Your part fixes a glass code disc to the rear end of a servo motor's shaft, at up to 3,000 rpm. Distances run rearward from the shaft's shoulder.

The shaft end is 9.99 mm across and 18 long, with an M4 thread in its centre. A 3 mm dowel stands out of it at 4, up to 8 mm from the axis, and sets the angle.

The disc is 1 mm thick and weighs 2.5 g. Its front face lies at 17. It has a 16 mm D-shaped bore with the flat 7 mm from the axis, on the dowel's side, and must run true within 0.02 mm. It is bonded, and a gripper needs something to hold behind it. The hub passes an 18 mm hole between 7 and 9, and another between 20 and 21.6. The repair shop must be able to take it off. 6,000 a year.

Running true within 0.02 mm means that bore and disc seat must share one axis. The hub is turned from 11SMnPb30 bar, and its pilot is ground on a mandrel in the finished bore.

The fits alone miss this need. Play of 0.01 mm on the shaft end and 0.02 mm in the disc's bore lets the disc run out by 0.03 mm, which is 0.01 mm too much. So while the adhesive is wet, the disc is shifted on its pilot under a microscope, with the hub turning on an expanding mandrel that leaves no play, until its tracks run true within 0.008 mm. With the 0.01 mm from the shaft end that makes 0.018 mm.

The body is 16 mm across, which leaves 1 mm all round in both holes. The bore is 10 mm and 19 deep. The shaft end is 18 long, so the hub seats on the shoulder and not on the bottom. A 3 mm web behind takes one M4 centre screw, which makes it easy to remove.

A slot 3.05 mm wide straddles the dowel. Its play of 0.05 mm at 6.5 mm radius is about 0.4°.

The disc rests on a flange 26 mm across and 2 thick. The pilot is 15.98 mm with a flat at 6.98 mm, and it stands 4 mm out of the disc for the gripper. Without a relief at the pilot's root, the grinding wheel would leave a radius there that holds the disc off the flange. So a groove 0.5 mm wide and 0.2 mm deep is turned into the pilot next to the flange before it is ground. The other 0.5 mm of the disc's thickness still sits on the pilot.

The model, in build123d:

```python
"""Encoder hub. Its slot takes the stub's dowel. Its pilot stands out of the disc for a gripper, with a flat in line with the slot."""

from build123d import *

LEAD = 0.5  # lead-in chamfer
DOWEL_D = 3
STUB_D = 10
STUB_AT = 113
HUB_DOWEL_AT = 117
HUB_D, HUB_LENGTH, HUB_BORE_DEPTH, HUB_HOLE, HUB_FLANGE_D, HUB_FLANGE_T = 16, 22, 19, 4.5, 26, 2
HUB_SLOT_W, HUB_SLOT_L = DOWEL_D + 0.05, HUB_DOWEL_AT - STUB_AT + DOWEL_D
DISC_AT = 130
DISC_PLAY = 0.02  # the disc is centred within it while the adhesive is wet
DISC_FLAT = 7
HUB_RELIEF_W, HUB_RELIEF_DEPTH = 0.5, 0.2  # grinding relief at the pilot's root, so that the disc lies flat


def section(profile, radius=0):
    """A half section to revolve about z; with a radius, its inside corners are rounded."""
    with BuildSketch(Plane.XZ) as half:
        with BuildLine():
            Polyline(*profile, close=True)
        make_face()
        if radius:
            points = [Vector(point) for point in profile]
            triples = [(points[k - 2], points[k - 1], points[k]) for k in range(len(points))]
            winding = sum(a.cross(b).Z for a, b, _ in triples)
            inside = [b for a, b, c in triples if (b - a).cross(c - b).Z * winding < 0]
            fillet([v for v in half.vertices() if Vector(v) in inside], radius)
    return half.sketch


DISC_SEAT, DISC_PILOT_R = DISC_AT - STUB_AT, (HUB_D - DISC_PLAY) / 2
HUB_FRONT = [(HUB_D / 2 - LEAD, 0), (HUB_D / 2, LEAD), (HUB_D / 2, DISC_SEAT - HUB_FLANGE_T), (HUB_FLANGE_D / 2, DISC_SEAT - HUB_FLANGE_T)]
HUB_REAR = [(DISC_PILOT_R - LEAD, HUB_LENGTH), (DISC_PILOT_R, HUB_LENGTH - LEAD), (DISC_PILOT_R, DISC_SEAT + HUB_RELIEF_W),
            (DISC_PILOT_R - HUB_RELIEF_DEPTH, DISC_SEAT + HUB_RELIEF_W), (DISC_PILOT_R - HUB_RELIEF_DEPTH, DISC_SEAT), (HUB_FLANGE_D / 2, DISC_SEAT)]
HUB_BORE = [(STUB_D / 2 + LEAD, 0), (STUB_D / 2, LEAD), (STUB_D / 2, HUB_BORE_DEPTH)]

with BuildPart() as hub:
    revolve(section([(0, HUB_BORE_DEPTH), *HUB_BORE[::-1], *HUB_FRONT, *HUB_REAR[::-1], (0, HUB_LENGTH)]), Axis.Z)
    Hole(HUB_HOLE / 2)
    with BuildSketch(Plane.XZ):
        SlotOverall(2 * HUB_SLOT_L, HUB_SLOT_W, rotation=90)
    extrude(amount=-HUB_D, mode=Mode.SUBTRACT)
    with Locations((0, DISC_FLAT - DISC_PLAY, DISC_SEAT)):
        Box(HUB_D, HUB_D, HUB_D, align=(Align.CENTER, Align.MIN, Align.MIN), mode=Mode.SUBTRACT)

result = hub.part
```
